The equipment pack on a patrol robot's back is a plastic front shell and a plastic lid, and near the top two spacers tie them together so that the screws don't crush the pack. Each stands between two flat, parallel seats 104.5 mm apart: a steel washer 30 mm across on the front shell, and a flat 24 mm across inside the lid, which is of ASA. Both seats have a clearance hole, 5.3 mm in the washer and 5.5 mm in the lid, on the same axis for an M5 screw from outside, which reaches 10 to 12 mm in. The screws squeeze the spacer with up to 1 kN. The air inside is damp, between −10 and +40 °C. We need 200 a year.

The job is to hold a distance and take a thread at each end, so a plain round bar does it: 6061, sawn to 104.5 mm and tapped M5 at both ends. At 200 a year there is no case for a special section.

A diameter of 12 mm fits well inside the 24 mm flat and leaves 3.5 mm of wall round the thread. The ring that bears on the lid is π/4 × (12² − 5.5²) = 89 mm², so 1 kN presses it with 11 MPa, which aluminium doesn't notice. The lid is the weaker side: its ASA yields at about 40 MPa, so it bears this too, but it creeps a little and the screws lose part of their preload in time. The threads are 15 mm deep, so the screws can't run out of thread before they clamp. Aluminium stands the damp.

CAD program (build123d, mm):

```python
"""Short pillar."""

from build123d import *

Z = Vector(0, 0, 1)
GLAND_THREAD = 16  # M16 x 1.5
PITCH = {3: 0.5, 4: 0.7, 5: 0.8, 6: 1, GLAND_THREAD: 1.5}
WASHERS = {4: (4.3, 9, 1), 5: (5.3, 30, 1.5), 6: (6.4, 18, 1.6), 10: (10.5, 30, 2.5)}  # bore, outside, thickness
PLATE = 3
TUB_END = 290
FRONT = -TUB_END - PLATE
HULL_PLAN = [(146, FRONT), (184, -273), (238, 180), (120, 262)]
PACK_ROUND = 40
PACK_WALL = 3
PACK_ROWS = [(192, 400, 330), (192, 400, 490), (142, 322, 662)]
PILLAR_D = 12
PACK_SEAT_Y = 374


def spot(frame, point):
    """A point of a frame, in the frame's parent."""
    return (frame * Pos(Vector(point))).position


def heading(frame, way):
    """A direction of a frame, in the frame's parent."""
    return spot(frame, way) - frame.position


def rod(d, start, way, length):
    return Solid.make_cylinder(d / 2, length, Plane(Vector(start), z_dir=way))


def holes(d, depth, mouths, way, frame=Location()):
    """Plain holes in the piece being built."""
    add([rod(d, spot(frame, p), heading(frame, way), depth) for p in mouths], mode=Mode.SUBTRACT)


def blind_threads(d, depth, mouths, way):
    """Tapped holes, drilled three pitches deeper than the thread."""
    holes(d, depth, mouths, way)
    holes(d - PITCH[d], depth + 3 * PITCH[d], mouths, way)


PACK_FRONT, PACK_BACK = HULL_PLAN[3][1], PACK_ROWS[0][1] + PACK_ROUND
PILLAR_LENGTH = PACK_BACK - PACK_FRONT - 2 * PACK_WALL - WASHERS[5][2]
SHORT_PILLAR_LENGTH = PILLAR_LENGTH - PACK_BACK + PACK_SEAT_Y
length = SHORT_PILLAR_LENGTH

with BuildPart() as bar:
    with BuildSketch():
        Circle(PILLAR_D / 2)
    extrude(amount=length)
    blind_threads(5, 15, [(0, 0, 0)], Z)
    blind_threads(5, 15, [(0, 0, length)], -Z)

result = bar.part
```
